Inside a robot's turret, two of these hold the side of a plastic hood away from the casting. The casting's machined face, the datum, has an M8 thread 14 mm deep for each. The hood's inner surface lies 207 mm out from it and its wall is 3 mm thick. There an M4 × 12 screw passes through a flanged steel sleeve, 6 mm long over all, which must bear on this part's end so that the screw does not crush the plastic. The load is a share of the hood's weight, about 1 kg, and a cable bundle is tied to one of the two. Coolant mist can get under the hood, which comes off for service. Quantity: 3,000 a year.

This is a long spacer with a thread at each end, under a very small load. Hexagon bar of C45, 13 mm across flats, does the job with a saw cut and two tapped holes. A round bar would have to be given flats for the spanner; here they run the full length.

The length is 206.6 mm, so the end stays 0.4 mm short of the hood. The sleeve then stands on steel and takes the screw's force, while the plastic keeps a little freedom.

The inner end is tapped M8, 15 mm deep, for a 25 mm stud that goes half into the casting. The outer end is tapped M4, 9 mm deep; the screw reaches 6 mm into it past the sleeve. With 13 mm flats there are 2.5 mm of steel beside the M8 thread at its thinnest. Tumbling takes off the saw burr, and zinc plating keeps off rust.

CAD program (CadQuery, mm):

```python
"""Cover post."""

import math
import cadquery as cq

PITCH = {3: 0.5, 4: 0.7, 5: 0.8, 6: 1, 8: 1.25, 10: 1.5, 12: 1.75}
DRILL_POINT = 140
UPRIGHT_RIGHT = 16
COVER_RIGHT = 226
COVER_WALL = 3
COVER_DRAFT = 3


def tapped(d, depth):
    """A blind tapped hole, down from the origin."""
    drill = d - PITCH[d]
    drilled = depth + 3 * PITCH[d]  # depth of the drill's full diameter
    point = drill / 2 / math.tan(math.radians(DRILL_POINT / 2))
    return (
        cq.Workplane("XZ")
        .polyline([
            (0, 0),
            (d / 2, 0),
            (d / 2, -depth),
            (drill / 2, -depth),
            (drill / 2, -drilled),
            (0, -drilled - point),
        ])
        .close()
        .revolve(360, (0, 0), (0, 1))
    )


STRAP_EDGE, POST_FLATS = 8, 13
COVER_GAP = COVER_WALL + STRAP_EDGE * math.tan(math.radians(COVER_DRAFT))  # from a cover's outside to the steel behind it
POST_LENGTH = round(COVER_RIGHT - COVER_GAP - UPRIGHT_RIGHT, 1)

result = (
    cq.Workplane("XY")
    .polygon(6, 2 * POST_FLATS / math.sqrt(3))
    .extrude(POST_LENGTH)
    .cut(tapped(8, 15).rotate((0, 0, 0), (1, 0, 0), 180))
    .cut(tapped(4, 9).translate((0, 0, POST_LENGTH)))
)
```
